- Two rod ends share one M4 screw at a robot's main pivot. This piece parts their balls.
- Datum: the inner ball's flat at z = 0. The outer ball's flat is at z = 2.5.
- Each flat is a ring, 5.4 outside with a 4 mm bore.
- The screw is tightened with 1.2 N m, about 1,500 N, and must stay tight.
- Each rod-end eye is 14 across and 4.4 wide with 0.6 edge bevels. It tilts up to 30° either way about its ball's centre, 5 mm behind the flat, and must not touch.
- Dry indoor use; 600 a year.

The whole preload passes through this ring, on a contact of only about 9 mm²: 1,500 / 9 = 170 MPa. Plastic would creep and let the screw go loose; steel carries it easily. A free-cutting grade suits a small turned piece.

The outside has to stay out of the eyes' way. At 30° an eye's edge just passes the plane of the ball's flat, at a radius of 4.4 mm. A rim of 4 mm radius clears it and still covers the ball's flat with room to spare. Bar of 8 mm gives that diameter as delivered, so the rim needs no cut.

The length is the 2.5 mm between the balls. The bore is 4.1 mm, which keeps the ring centred on the screw. Both outer edges have a 0.4 mm bevel.

The model, in CadQuery:

```python
"""Pivot spacer. It parts the two balls of a main pivot."""

import cadquery as cq

INNER_BALL_Y = 73
OUTER_BALL_Y = 85.5
BALL_W = 10
PIVOT_BORE = 4.1
SPACER_R, SPACER_L, SPACER_BEVEL = 4, OUTER_BALL_Y - INNER_BALL_Y - BALL_W, 0.4

spacer = (
    cq.Workplane("XY")
    .circle(SPACER_R)
    .extrude(SPACER_L)
    .edges("%CIRCLE")
    .chamfer(SPACER_BEVEL)
    .faces(">Z")
    .workplane()
    .hole(PIVOT_BORE)
)

result = spacer
```
